- Closes the underside of an oil-filled gear room in a robot's elbow and carries the motor that drives it.
- Datum: the upright gear shaft's axis, in the casing's flat lower face.
- The shaft ends in a 6001 bearing (12 × 28 × 8), flush with that face; its outer ring must be free to slide.
- Motor axis at (36, 0): 60 mm square flange, pilot 50 × 3, four M4 on a 70 mm circle, 1.1 kg, with an oil-tight shaft. Its 22 mm pinion starts 15 mm from the flange and must start level with the casing's face.
- Openings in the face: 58 mm round at (0, 0), 26 mm round at (36, 0), and an oil well at x −16 to 18, y 26 to 46.
- M5 threads at (−46, 2), (−30, 50), (39, 50), (61, 38), (−27, −26); 5 mm dowels at (−45, 30), (53, 50).
- Room: x −55 to 73, y −40 to 63.
- Peak motor torque 1.6 N m. The oil must be drainable.
- 1,500 a year.

The pinion fixes the thickness: it starts 15 mm from the motor's flange and has to start at the joint, so the plate is 15 mm thick. Tooth force is only 1.6 / 0.010 = 160 N, which leaves 6061-T6 with plenty in hand. It is milled from plate in two set-ups, one for each face.

The upper face has the bearing's seat, 28.01 mm and 8.5 mm deep, so the outer ring slides and has 0.5 mm to float. The lower face has the motor's pilot, deepened by 1.15 mm for an O-ring. A 24 mm hole lets the 22 mm pinion through, so the motor comes off with its gear on.

One round O-ring groove, centred at (8.5, 9), encloses all three openings. Its inner edge is 42.75 mm from that centre and the farthest opening reaches 41.9 mm. The casing's screws and dowels all lie outside it, in the dry. An M8 drain sits under the oil well. The dowel holes are 0.02 mm over size, so the plate slides onto its pins.

The part in build123d (millimetres):

```python
"""J4 motor plate, where it lies in the elbow: z points up, the gear shaft's axis is at x = -123, y = -28, and the casing's lower face is z = 65."""

import math
from collections import namedtuple
from build123d import *

MIDDLE = (0, 0)
LEAD_IN = 0.5
TIGHT = 0.01  # added to the bearing's seat here, so that the outer ring slides
DOWEL_SLIP = 0.02  # in the piece that slides over a pair of dowels
SHIM = 0.5  # left free under the bearing's outer ring here, so that it can float
PITCH = {3: 0.5, 4: 0.7, 5: 0.8, 6: 1, 8: 1.25, 10: 1.5, 12: 1.75, 16: 2, 20: 1.5}
CLEAR = {3: 3.4, 4: 4.5, 5: 5.5, 6: 6.6, 8: 9, 10: 11, 16: 18}


def polar(r, angle, centre=MIDDLE):
    return centre[0] + r * math.cos(math.radians(angle)), centre[1] + r * math.sin(math.radians(angle))


def circle_of(d, angles, centre=MIDDLE):
    return [polar(d / 2, angle, centre) for angle in angles]


def even(count, first=0):
    return [first + 360 * k / count for k in range(count)]


def corners(a0, a1, b0, b1):
    return [(a0, b0), (a1, b0), (a1, b1), (a0, b1)]


Motor = namedtuple("Motor", "side flat flange body coder length pilot pilot_h circle screw shaft shoulder shaft_end key key_h end_screw rotor socket")
SMALL = Motor(side=60, flat=26, flange=6, body=82, coder=57, length=100, pilot=50, pilot_h=3, circle=70, screw=4,
              shaft=9, shoulder=15, shaft_end=25, key=3, key_h=1.2, end_screw=3, rotor=26, socket=11)
WRIST_PINION, WRIST_WHEEL, J4_WHEEL = 20, 28, 52  # the spur gears of J4 to J6 have module 1
J5_FIRST_PINION, J5_FIRST_WHEEL = 30, 36
OUTPUT_BACKLASH = 0.015
J4_BACKLASH = 0.035
Hypoid = namedtuple("Hypoid", "teeth starts pitch radius addendum offset inner outer tip end crest neck lash")
J4_HYPOID = Hypoid(teeth=44, starts=2, pitch=5.5, radius=8.5, addendum=1.3, offset=28, inner=110, outer=140, tip=46, end=66, crest=56, neck=76, lash=J4_BACKLASH)
J5_HYPOID = Hypoid(teeth=36, starts=1, pitch=4, radius=6.5, addendum=0.9, offset=-20, inner=70, outer=86, tip=27.5, end=40, crest=34, neck=45, lash=OUTPUT_BACKLASH)
J6_HYPOID = Hypoid(teeth=30, starts=1, pitch=4, radius=6.5, addendum=0.9, offset=17, inner=47, outer=60, tip=12.5, end=26, crest=19, neck=31, lash=OUTPUT_BACKLASH)
B6001 = (12, 28, 8)
CORD_STEP = 1.15


def spot(axis, point, level):
    """A place from its level along an axis and its other two coordinates, in the order x, y, z."""
    place = list(point)
    place.insert("XYZ".index(axis[-1]), level)
    return Vector(*place)


def at(axis, point=MIDDLE, level=0, turn=0):
    """Puts a piece's own z along an axis such as "Y" or "-X"."""
    way = spot(axis, MIDDLE, -1 if axis[0] == "-" else 1)
    return Plane(spot(axis, point, level), x_dir=spot(axis, polar(1, turn), 0), z_dir=way).location


def grown(points, by):
    """An anticlockwise outline with every side moved outward."""
    moved = []
    for before, here, after in zip(points[-1:] + points[:-1], points, points[1:] + points[:1]):
        a, b = (Vector(here) - Vector(before)).normalized(), (Vector(after) - Vector(here)).normalized()
        reach = by / (1 + a.dot(b))
        moved.append((here[0] + (a.Y + b.Y) * reach, here[1] - (a.X + b.X) * reach))
    return moved


def section(axis, level, points, radius=0):
    """A flat outline across an axis, with one radius for all corners or one for each."""
    places = [spot(axis, point, level) for point in points]
    face = Face(Wire.make_polygon(places))
    radii = radius if isinstance(radius, list) else [radius] * len(points)
    for r in sorted(set(radii) - {0}):
        face = face.fillet_2d(r, [v for v in face.vertices() if any(q == r and (Vector(v) - p).length < 1e-5 for p, q in zip(places, radii))])
    return face


def prism(axis, points, start, end, radius=0):
    return Solid.extrude(section(axis, start, points, radius), spot(axis, MIDDLE, end - start))


def steps(*rows):
    """Corners (diameter, z) from rows of (diameter, from, to)."""
    return [corner for d, start, end in rows for corner in ((d, start), (d, end))]


def broken(profile, edge=LEAD_IN):
    """A turned outline (diameter, z), up the outside and down the bore, as (radius, z) with its square outside corners chamfered."""
    points, out = [Vector(d / 2, z) for d, z in profile], []
    for before, here, after in zip(points[-1:] + points[:-1], points, points[1:] + points[:1]):
        a, b = here - before, after - here
        size = min(edge, a.length / 3, b.length / 3)
        if here.X and size > 0.14 and a.cross(b).Z > 0 and abs(a.dot(b)) < 1e-6:
            out += [here - a.normalized() * size, here + b.normalized() * size]
        else:
            out.append(here)
    return [(p.X, p.Y) for p in out]


def turned(profile, edge=LEAD_IN):
    return Solid.revolve(section("Y", 0, broken(profile, edge)), 360, Axis.Z)


COVE = 4
Cut = namedtuple("Cut", "kind axis points d start end")


def cutters(cut):
    kind, axis, points, d, start, end = cut
    depth, inward = abs(end - start), axis if end > start else "-" + axis
    if kind == "face":
        return [prism(axis, points, start, end, d / 2)]
    if kind == "outline":
        return [prism(axis, grown(points, 3), start, end) - prism(axis, points, start, end, d)]
    if kind in ("slot", "mark"):
        a, b = Vector(points[0]), Vector(points[1])
        along = (b - a).normalized() * (d / 2)
        across = Vector(-along.Y, along.X)
        p = [spot(axis, (q.X, q.Y), start) for q in (a + across, a - along, a - across, b - across, b + along, b + across)]
        rim = Wire([Edge.make_three_point_arc(*p[:3]), Edge.make_line(p[2], p[3]), Edge.make_three_point_arc(*p[3:]), Edge.make_line(p[5], p[0])])
        return [Solid.extrude(Face(rim), spot(axis, MIDDLE, end - start))]
    if kind == "cove":
        rim = section("Y", 0, corners(d[0] / 2, d[1] / 2, 0, depth), [0, 0, 0, COVE])
        return [Solid.revolve(rim, 360, Axis.Z).moved(at(inward, points[0], start))]
    if kind == "groove":
        profile = steps((d[1], 0, depth), (d[0], depth, 0))
    elif kind == "tap":
        floor = depth + 2 * PITCH[d]
        profile = steps((d, 0, depth), (d - PITCH[d], depth, floor), (0, floor, 0))
    elif kind == "ream":
        profile = steps((d, 0, depth), (d - 0.2, depth, depth + 0.6), (0, depth + 0.6 + 0.18 * (d - 0.2), 0))
    elif kind == "bore":
        profile = [(d + 2 * LEAD_IN, 0), (d, LEAD_IN), (d, depth), (0, depth), (0, 0)]
    else:
        profile = steps((d, 0, depth), (0, depth, 0))
    tool = turned(profile, 0)
    return [tool.moved(at(inward, point, start)) for point in points]


def machine(cuts):
    for cut in cuts:
        add(cutters(cut), mode=Mode.SUBTRACT)


def face_groove(axis, point, d, start, way):
    """For an O-ring of bore d between two flat faces."""
    return Cut("groove", axis, [point], (d - 1.5, d + 3.5), start, start + way * CORD_STEP)


def motor_holes(motor, centre=MIDDLE):
    return circle_of(motor.circle, even(4, 45), centre)


def plate_piece(axis, outline, start, end, radius, cuts=()):
    with BuildPart() as piece:
        extrude(section(axis, start, outline, radius), end - start, dir=spot(axis, MIDDLE, 1))
        machine(cuts)
    return piece.part


GEAR_BOX_FLOOR = 65
J4_PINION_AT = (-123, -J4_HYPOID.offset)
J4_MOTOR = polar((WRIST_PINION + J4_WHEEL) / 2, 0, J4_PINION_AT)
J4_PLATE_SCREWS = [(-169, -26), (-153, 22), (-84, 22), (-62, 10), (-150, -54)]
J4_PLATE_DOWELS = [(-168, 2), (-70, 22)]
J5_PITCH_Y, J6_PITCH_Y = 80.5, 83
J5_PINION_AT, J6_PINION_AT = (J5_PITCH_Y + J5_HYPOID.radius, -J5_HYPOID.offset), (J6_PITCH_Y + J6_HYPOID.radius, -J6_HYPOID.offset)
WRIST_PINIONS = [J5_PINION_AT, J6_PINION_AT]
DRIVE_SHAFT_AT, J6_MOTOR = (polar((WRIST_PINION + WRIST_WHEEL) / 2, 180, p) for p in WRIST_PINIONS)
J5_MOTOR = polar((J5_FIRST_PINION + J5_FIRST_WHEEL) / 2, -90, DRIVE_SHAFT_AT)
J4_PLATE_Z = 50
J4_LOW_BEARING_Z = GEAR_BOX_FLOOR - B6001[2]
Plate = namedtuple("Plate", "axis outline start end radius cuts")


def small_motor_seat(axis, centre, face, back):
    step = face + math.copysign(SMALL.pilot_h + CORD_STEP, back - face)
    return [Cut("bore", axis, [centre], SMALL.pilot, face, step), Cut("sink", axis, [centre], 34 if centre == J5_MOTOR else 24, step, back + math.copysign(0.5, back - face))]


J4_SUMP, J4_SUMP_RING, J4_DRAIN = (-114.5, -19), 87, (-128, 10)
J4_MOTOR_PLATE = Plate("Z", [(-144, -67), (-55, -67), (-55, 33), (-170, 33), (-176, 27), (-176, -37)], J4_PLATE_Z, GEAR_BOX_FLOOR, 8, [
    Cut("bore", "Z", [J4_PINION_AT], B6001[1] + TIGHT, GEAR_BOX_FLOOR, J4_LOW_BEARING_Z - SHIM),
    Cut("sink", "Z", [J4_PINION_AT], 22, J4_LOW_BEARING_Z, J4_LOW_BEARING_Z - 1),
    Cut("drill", "Z", J4_PLATE_SCREWS, CLEAR[5], GEAR_BOX_FLOOR, J4_PLATE_Z),
    Cut("ream", "Z", J4_PLATE_DOWELS, 5 + DOWEL_SLIP, GEAR_BOX_FLOOR, GEAR_BOX_FLOOR - 8),
    *small_motor_seat("Z", J4_MOTOR, J4_PLATE_Z, GEAR_BOX_FLOOR),
    face_groove("Z", J4_SUMP, J4_SUMP_RING, GEAR_BOX_FLOOR, -1),
    Cut("tap through", "Z", [J4_DRAIN], 8, J4_PLATE_Z, GEAR_BOX_FLOOR),
    Cut("tap", "Z", motor_holes(SMALL, J4_MOTOR), 4, J4_PLATE_Z, J4_PLATE_Z + 8)])

result = plate_piece(*J4_MOTOR_PLATE)
```
